Two 6202 bearings on a 15 mm spindle need their inner rings held apart. The rings are 15 mm in the bore and about 21.4 mm outside. An outer spacer, 24 mm long with a 30 mm bore, already separates the outer rings.

A lock nut clamps gear, both inner rings and this part against a shoulder; allow 5 kN. The part turns with the spindle at up to 180 rpm, in a closed, greased space. It has to slide over the ground journal by hand. We build 200 spindles a year, one in each.

The length isn't mine to choose: it must equal the outer spacer's 24 mm, or the clamped rings load the balls sideways. I therefore face both to the same length.

C45 steel, turned from bar, suits a plain sleeve under steady compression. The bore is 15.2 mm, which slides over the journal and leaves the bearings to do the centring. The outside is 20 mm. That keeps the ends on the inner rings, short of their 21.4 mm edge, and leaves 5 mm to the outer spacer.

With 0.3 mm chamfers the end face measures 19.4 over 15.2 mm, or 114 mm2. At 5 kN that is 44 MPa, far below what the steel takes. The surface is blackened against rust in storage.

The part in build123d (millimetres):

```python
"""Inner spacer."""

from build123d import *

UP = (0, 0, 1)
ORIGIN = (0, 0, 0)
LEAD_IN = 0.5
BEARING_BORE = 15
SPACER_L = 24


def turned(profile, at=ORIGIN, way=UP, mode=Mode.ADD):
    """Revolves a profile of (diameter, length along the axis), closed over the axis."""
    axis = Plane(at, z_dir=way)
    points = [(0, profile[0][1]), *[(d / 2, z) for d, z in profile if d], (0, profile[-1][1])]
    with BuildSketch(Plane(at, axis.x_dir, -axis.y_dir)) as section:
        Polygon(*dict.fromkeys(points), align=None)
    revolve(section.sketch, Axis(at, way), mode=mode)


def rod(d, z0, z1, at=ORIGIN, way=UP, mode=Mode.ADD):
    turned([(d, z0), (d, z1)], at, way, mode)


def hollow(d, z0, z1, at=ORIGIN, way=UP):
    rod(d, z0, z1, at, way, Mode.SUBTRACT)


def stepped(steps, edge=LEAD_IN):
    """The profile of a row of (diameter, from, to), with every outside corner chamfered."""
    sizes, profile = [0, *[d for d, _, _ in steps], 0], []
    for (d, z0, z1), before, after in zip(steps, sizes, sizes[2:]):
        a, b = min(edge, (d - before) / 4), min(edge, (d - after) / 4)
        profile += [(d - 2 * a, z0), (d, z0 + a)] if a > 0 else [(d, z0)]
        profile += [(d, z1 - b), (d - 2 * b, z1)] if b > 0 else [(d, z1)]
    return profile


INNER_SPACER = (20, BEARING_BORE + 0.2)


def sleeve(outside, bore, length, edge=0.3):
    with BuildPart() as tube:
        turned(stepped([(outside, 0, length)], edge))
        hollow(bore, 0, length)
    return tube.part


result = sleeve(*INNER_SPACER, SPACER_L)
```
